An actuator stands on a valve's neck, held between two jaws; this one closes from the front. Origin: neck axis at the jaw's underside; x across, y rearward, z up, in mm.
- Neck: 32 across, 16 high, with a collar 34 across from z 2.6 to 5.6.
- Rear jaw: fixed, front face at y 2, M5 threads 11 deep at x ±22.5, z 8. The screws are M5 x 35 with heads 8.5 across. Each pulls 5 kN and needs at least 8 of thread.
- The frame's feet: front faces at y −7.9, from x ±27.5 outward. Sockets in them, 4 wide, 10 high and 6.4 deep at x ±40.8, z 8, set the jaw's height. From x ±44 outward the legs' flanges stand further forward, to y −11; the jaw must clear them.
- All clamping force must reach the neck, even one of 31.7.
- Thrust along z: 500 N either way.
- Wet plant rooms, 0 to 50 °C; 50,000 a year.

The jaw must grip a round neck hard and still hold its collar by shape. Two flat pads at 45° lie tangent to the 32 mm neck. With 10 kN from the screws each presses with 10 / (2 × cos 45°) = 7.1 kN. A groove 3.2 mm high and 34.6 mm across takes the collar.

The rear face lies at y −8.5, so 0.6 mm stays open to the feet and the neck takes the force first. Two pegs, 3 x 9.7 mm and 4 mm long, enter the sockets and set the height.

At this volume I die-cast it in A380 and only drill the two 5.5 mm screw holes. The screw heads sit in drafted pockets with their seat at y −24.5, which leaves 8.5 mm of screw in the rear thread. Deeper cores beside the screws leave a 3.5 mm wall behind the hollow of the seat. Round each screw, though, the metal is still about 14 mm wide and 15 mm high; cast solid, it would shrink and leave pores just where the drill goes. So pins from both die halves must core each hole to about 5 mm, and the drill only opens it to 5.5. That leaves some 3 to 6 mm of metal beside the hole, except in its last 6.5 mm, between the feet: there the wall thins to 2 mm toward the neck and to 1 mm toward the foot.

The part in FreeCAD (millimetres):

```python
"""Front jaw."""

import math

import FreeCAD as App
import Part
from FreeCAD import Vector

CAST_WALL = 3
FLANGE_X = 45
LEG_Y = 11
FOOT_X = 27.5
FOOT_Y = 8.5
JAW_HEIGHT = 16
JAW_DEPTH = 32.5
JAW_GAP = 2
NECK_D = 32
CLAMP_X = 22.5
CLAMP_SEAT = 24.5
SEAT_LIP_D, SEAT_HOLLOW_D, SEAT_LIP = 32.6, 34.6, 1.5
JAW_SCREW_X, PEG_X, SEAT_WALL, NECK_COLLAR = 35, 40.8, 3.5, (2.5, 5.7)


def rect(x0, x1, y0, y1, r=0):
    return [(x0, y0, r), (x1, y0, r), (x1, y1, r), (x0, y1, r)]


def both_sides(half):
    return half + [(-x, *rest) for x, *rest in reversed(half)]


def outline(corners, z=0):
    """A closed wire at height z through corners of (x, y) or (x, y, radius)."""
    points = [Vector(c[0], c[1], z) for c in corners]
    bends = []
    for i, (x, y, *r) in enumerate(corners):
        p = points[i]
        if any(r):
            back = (points[i - 1] - p).normalize()
            ahead = (points[(i + 1) % len(points)] - p).normalize()
            half = back.getAngle(ahead) / 2
            inward = (back + ahead).normalize()
            reach = r[0] / math.tan(half)
            bends.append((p + back * reach, p + inward * (r[0] / math.sin(half) - r[0]), p + ahead * reach))
        else:
            bends.append((p,))
    edges = []
    for i, bend in enumerate(bends):
        edges.append(Part.LineSegment(bends[i - 1][-1], bend[0]).toShape())
        if len(bend) == 3:
            edges.append(Part.Arc(*bend).toShape())
    return Part.Wire(edges)


def pad(corners, start, end):
    """An outline extruded upright from start to end."""
    return Part.Face(outline(corners, start)).extrude(Vector(0, 0, end - start))


def drafted(x0, x1, z0, z1, r, start, end, draft):
    """A rounded rectangle that runs from y = -start to y = -end; it narrows by the draft on its way."""
    inset = abs(end - start) * math.tan(math.radians(draft))
    near = outline(rect(x0, x1, z0, z1, r), start)
    far = outline(rect(x0 + inset, x1 - inset, z0 + inset, z1 - inset, max(r - inset, 0)), end)
    solid = Part.makeLoft([near, far], True, True)
    solid.rotate(Vector(0, 0, 0), Vector(1, 0, 0), 90)
    return solid


def boss(d, start, end):
    return Part.makeCylinder(d / 2, end - start, Vector(0, 0, start))


def jaw_casting():
    """Half of the clamp. Two pads at 45 degrees grip a valve neck of 32, and a groove takes its collar of 34 x 3."""
    middle, vee = JAW_HEIGHT / 2, NECK_D / 2 / math.cos(math.radians(45))
    jaw = pad(both_sides([(10, -JAW_DEPTH, 100), (30, 1.5 - JAW_DEPTH, 60), (41, 4 - JAW_DEPTH, 0.8), (FLANGE_X, -LEG_Y - 1, 0.5), (43.3, -LEG_Y - 1), (43, -FOOT_Y),
                          (FOOT_X - 0.3, -FOOT_Y), (FOOT_X - 1.3, -JAW_GAP, 0.8)]), 0, JAW_HEIGHT)
    jaw = jaw.common(drafted(-50, 50, 0, JAW_HEIGHT, 0, JAW_GAP, JAW_DEPTH + 1, 0.9))

    pockets = drafted(1, 29, 2.1, JAW_HEIGHT - 2.1, 1.8, JAW_DEPTH, CLAMP_SEAT, 8)
    pockets = pockets.fuse(drafted(2.3, 16.8, 3.6, JAW_HEIGHT - 3.6, 1.5, CLAMP_SEAT, 11, 2.5))  # cored deeper beside the screw
    pockets = pockets.fuse(drafted(JAW_SCREW_X - 4.9, JAW_SCREW_X + 4.9, 1.8, JAW_HEIGHT - 1.8, 2, JAW_DEPTH, FOOT_Y + CAST_WALL, 1.2))
    pockets = pockets.cut(boss(SEAT_HOLLOW_D + 2 * SEAT_WALL, 0, JAW_HEIGHT))
    jaw = jaw.cut(pockets)
    jaw = jaw.cut(pockets.mirror(Vector(0, 0, 0), Vector(1, 0, 0)))

    # the seat: hollow between its lips, with relieved corners
    seat = boss(SEAT_LIP_D, 0, JAW_HEIGHT)
    seat = seat.fuse(boss(SEAT_HOLLOW_D, NECK_COLLAR[0], JAW_HEIGHT - SEAT_LIP))
    for side in (-1, 1):
        grip = [(side * x, y) for x, y in ((8.5, 8.5 - vee), (8, -19), (19, 19 - vee))][::side]
        # the grip pads stop short of the collar groove
        for start, end in ((0, NECK_COLLAR[0]), (NECK_COLLAR[1], JAW_HEIGHT)):
            seat = seat.cut(pad(grip, start, end))
    seat = seat.fuse(pad(both_sides([(14.8, -6.5), (19, 0)]), 0, JAW_HEIGHT)).removeSplitter()
    jaw = jaw.cut(seat)

    for x in (-PEG_X, PEG_X):
        jaw = jaw.fuse(drafted(x - 1.5, x + 1.5, middle - 4.85, middle + 4.85, 1, FOOT_Y, FOOT_Y - 4, 4))  # pegs line it up with the feet
    return jaw.removeSplitter()


part = jaw_casting()
for x in (-CLAMP_X, CLAMP_X):
    part = part.cut(Part.makeCylinder(5.5 / 2, CLAMP_SEAT, Vector(x, -CLAMP_SEAT, JAW_HEIGHT / 2), Vector(0, 1, 0)))

result = part
Part.show(result)
```
